- Leads a tendon along the wall of a soft robot arm. At some places it also ends the tendon's sleeve; at others the bare tendon only slides through.
- Datum: the stud's axis, at the skin's face.
- Stud: M2, with a hexagon nut 4 mm across flats and 1.6 mm high. The stud may stand 1.2 mm above the nut. At one of the places a nylon M2 screw is used instead, with a round head, 4 mm across and 1.6 mm high, where the nut would be.
- Skin: soft silicone. Away from the stud it can rise by up to 0.6 mm a millimetre.
- Sleeve: 2 mm outside, arriving from behind the stud and crossing over it. It is bonded in.
- Tendon: 0.4 mm braided cord, pulling with up to 30 N and leaving at a slight angle. At the six places where it only slides through, it also arrives at an angle.
- The nut must not loosen as the skin works.
- 18 in each arm, 36 a year.

The sleeve has to cross over the nut, and that sets the height. A 1.2 mm floor, the 1.6 mm nut and 1.2 mm of stud add up to 4.0 mm. With the eye at 5.3 mm, the underside of the sleeve runs at 4.3 mm and clears the stud.

A hexagonal pocket, 4.2 mm across flats, keeps the nut from turning. The stud can still turn in the nut, and soft silicone keeps no preload, so the thread also needs low-strength threadlocker. The pocket can't hold the round head of the one nylon screw. So the designer of the studs is asked for a steel M2 stud in that screw's place, with a steel nut on each side, 4 mm across flats and 1.6 mm high, and at most 1.2 mm of stud above the nut in the pocket. In front of the pocket the sleeve's bore has 3.6 mm of length for the bond, then meets a 1.5 mm wall that takes the thrust. Only a 1 mm hole goes on through, countersunk in front so that the cord doesn't rub on an edge as it leaves. Where a bare cord arrives at an angle, sharp edges would lie in its way at the back of the side walls, at the mouth of the sleeve's bore and at the inner end of the hole: all are rounded by 0.3 mm. To give the bore a round mouth, the way in is 4.8 mm wide above the pocket and ends at a flat wall, 2.6 mm in front of the stud's axis. The rounded hole leaves a ring from 1.6 to 2 mm across under the sleeve's end. Even without the bond it would bear 30 / (π / 4 × (2² − 1.6²)) = 26.5 N/mm², and sintered nylon breaks at about 45 N/mm².

The underside rises toward the nose by 0.6 mm a millimetre, to follow the skin. The back is cut away to let the sleeve in.

Sintered nylon suits a sliding cord, and the shape needs no tooling. At 30 N the stud presses on the floor with 30 / (2 × 1.2) = 12.5 N/mm².

The model, in OpenSCAD:

```openscad
// Lug.

$fn = 96;

STUD_HOLE = 2.2;
NUT_AF = 4;
TENDON_HOLE = 1;
SLEEVE_HOLE = 2.2;
LUG_W = 7.4;
LUG_NOSE = 8;
LUG_H = 7.6;
LUG_HEEL = 3;
LUG_FALL = 0.6;  // the underside of a lug rises by so much a millimetre
LUG_FLOOR = 1.2;
LUG_EYE = 5.3;
LUG_STOP = 1.5;
LUG_MOUTH = 2.6;  // from the stud's axis to the flat wall where the sleeve's bore begins
NUT_SLOT = 4.2;
LEAD_IN = 0.3;
eps = 0.01;

module body() {
    intersection() {
        rotate_extrude()
            polygon([
                [0, 0],
                [NUT_AF / 2, 0],
                [LUG_NOSE, LUG_FALL * (LUG_NOSE - NUT_AF / 2)],
                [LUG_NOSE, LUG_H],
                [0, LUG_H]
            ]);
        linear_extrude(LUG_H) {
            circle(d = LUG_W);
            polygon([
                [0, -LUG_W / 2],
                [2 * LUG_NOSE, -TENDON_HOLE],
                [2 * LUG_NOSE, TENDON_HOLE],
                [0, LUG_W / 2]
            ]);
        }
    }
}

// the back falls away under the sleeve
module back() {
    rotate([90, 0, 0])
        linear_extrude(2 * LUG_W, center = true)
            polygon([
                [-LUG_W, LUG_HEEL],
                [-NUT_AF / 2, LUG_HEEL],
                [NUT_AF / 2, LUG_H],
                [NUT_AF / 2, LUG_H + eps],
                [-LUG_W, LUG_H + eps]
            ]);
}

// the way in, between two side walls with rounded backs
module way_in() {
    width = NUT_SLOT + 2 * LEAD_IN;

    translate([LUG_MOUTH - 2 * LUG_W, -width / 2, LUG_HEEL])
        cube([2 * LUG_W, width, LUG_H]);

    intersection() {
        translate([-LUG_W, -LUG_W, LUG_HEEL])
            cube(2 * LUG_W);
        translate([-NUT_AF / 2, 0, LUG_HEEL])
            rotate([0, atan2(NUT_AF, LUG_H - LUG_HEEL), 0])
                linear_extrude(4 * LUG_H, center = true)
                    difference() {
                        translate([-eps, -width / 2 - LEAD_IN])
                            square([LEAD_IN + eps, width + 2 * LEAD_IN]);
                        for (side = [-1, 1])
                            translate([LEAD_IN, side * (width / 2 + LEAD_IN)])
                                circle(LEAD_IN);
                    }
    }
}

// a rounded edge, from the face at height x into a hole of radius r
function lip(r, x) = [
    for (a = [270:-7.5:180])
        [r + LEAD_IN + LEAD_IN * cos(a), x + LEAD_IN + LEAD_IN * sin(a)]
];

// the bore's mouth and the hole's inner end are rounded, where a bare tendon arrives at an angle
module eye() {
    translate([0, 0, LUG_EYE])
        rotate([0, 90, 0])
            rotate_extrude()
                polygon(concat(
                    [
                        [0, LUG_MOUTH - eps],
                        [SLEEVE_HOLE / 2 + LEAD_IN, LUG_MOUTH - eps]
                    ],
                    lip(SLEEVE_HOLE / 2, LUG_MOUTH),
                    [[SLEEVE_HOLE / 2, LUG_NOSE - LUG_STOP]],
                    lip(TENDON_HOLE / 2, LUG_NOSE - LUG_STOP),
                    [
                        [TENDON_HOLE / 2, LUG_NOSE - LEAD_IN],
                        [TENDON_HOLE / 2 + LEAD_IN + eps, LUG_NOSE + eps],
                        [0, LUG_NOSE + eps]
                    ]
                ));
}

// Sits under the stud's nut, and trails in the way of the tendon's pull. Its eye stops a sleeve, or leads a bare tendon.
module lug() {
    difference() {
        body();
        back();
        way_in();
        // keeps the nut from turning
        translate([0, 0, LUG_FLOOR])
            cylinder(h = LUG_H, r = NUT_SLOT / 2 / cos(30), $fn = 6);
        translate([0, 0, -eps])
            cylinder(h = LUG_H, d = STUD_HOLE);
        eye();
    }
}

lug();
```
